The turret of a clean-room robot is a floor plate 12 mm thick and a deck 14 mm thick, with 39 mm between them. Its open sides need closing with two alike covers. Technicians take these off to set belts, with the arms in place, so each must pull straight off sideways.

Both plates have the same outline: ends of 62.5 mm radius, centred 75 mm to each side of the turn axis, a belly of 90.5 mm radius on the axis, and straight flats between. M3 threads in the plates' edges lie 7 and 58 mm above the floor's underside. They come in pairs 10 mm apart, on two flats that are parallel and opposite. The middle of each pair is 17 mm from where the flat leaves the end's round. A fan keeps a slight draught inward, so gaps should be narrow. Nothing loads the covers but hands. 240 a year.

A cover split across the turret's ends or belly would have its seams on curved sheet, away from the threads. I split the skin on the two parallel flats instead, between the paired threads. Each cover then wraps one end and one side of the belly, and its two legs run parallel, 181 mm apart inside. The plates are nowhere wider than that in this direction, so the cover slides straight off.

The outline looks the same after half a turn, so one piece serves both sides.

It is 304 stainless sheet, 1.5 mm thick, cut by laser and rolled to 64 mm radius at the end and 92 at the belly, outside. At 240 a year that needs no press tool. Stainless stands handling and wiping without a coating.

The height is 65 mm, flush with the floor's underside and the deck's top. A seam of 0.5 mm parts the two covers. Each has four 3.4 mm holes, 5 mm from its seams, so that both legs are held at floor and deck.

The model, in OpenSCAD:

```openscad
// Turret cover.

$fn = 360;
eps = 0.1;

CLEAR_3 = 3.4;

SHOULDER_Y = 75;
SKIN = 1.5;
SEAM = 0.5;
TURRET_Z = 693;
TURRET_TOP = 758;
TURRET_END = 64;
TURRET_BELLY = 92;
TURRET_SLOPE = asin((TURRET_BELLY - TURRET_END) / SHOULDER_Y);  // of the flats
// seam along the flat, screw rows, screws from the seam
TURRET_SEAM = 17;
TURRET_ROWS = [7, 58];
TURRET_HOLE = 5;
SHOULDERS = [[0, -SHOULDER_Y], [0, SHOULDER_Y]];

height = TURRET_TOP - TURRET_Z;

function polar(radius, angle, centre = [0, 0]) =
    centre + radius * [cos(angle), sin(angle)];

function arc(radius, from, to, centre = [0, 0]) =
    let (n = ceil($fn * (to - from) / 360))
    [for (i = [0:n]) polar(radius, from + (to - from) * i / n, centre)];

function reversed(points) = [for (i = [len(points) - 1:-1:0]) points[i]];

// A point on the turret's near right flat, so far along it from the end's round.
function on_flat(along, depth = 0) =
    polar(along, 90 - TURRET_SLOPE, polar(TURRET_END - depth, -TURRET_SLOPE, SHOULDERS[0]));

// The cover's line from seam to seam, anticlockwise, so deep in the skin.
function cover_line(depth) = concat(
    [on_flat(TURRET_SEAM + SEAM / 2, depth)],
    arc(TURRET_BELLY - depth, -TURRET_SLOPE, TURRET_SLOPE),
    arc(TURRET_END - depth, TURRET_SLOPE, 180 - TURRET_SLOPE, SHOULDERS[1]),
    [-on_flat(TURRET_SEAM - SEAM / 2, depth)]
);

// A place on the near right flat, its z along the face's normal.
module on_turret(along, z) {
    p = on_flat(along);
    translate([p[0], p[1], z])
        rotate([0, 90, -TURRET_SLOPE])
            children();
}

// The two screws of one cover in a row.
module turret_holes(z) {
    on_turret(TURRET_SEAM + TURRET_HOLE, z) children();
    rotate([0, 0, 180]) on_turret(TURRET_SEAM - TURRET_HOLE, z) children();
}

module skin() {
    linear_extrude(height)
        polygon(concat(cover_line(0), reversed(cover_line(SKIN))));
}

module cover() {
    difference() {
        skin();
        for (z = TURRET_ROWS)
            turret_holes(z)
                translate([0, 0, -SKIN - eps])
                    cylinder(d = CLEAR_3, h = SKIN + 2 * eps);
    }
}

cover();
```
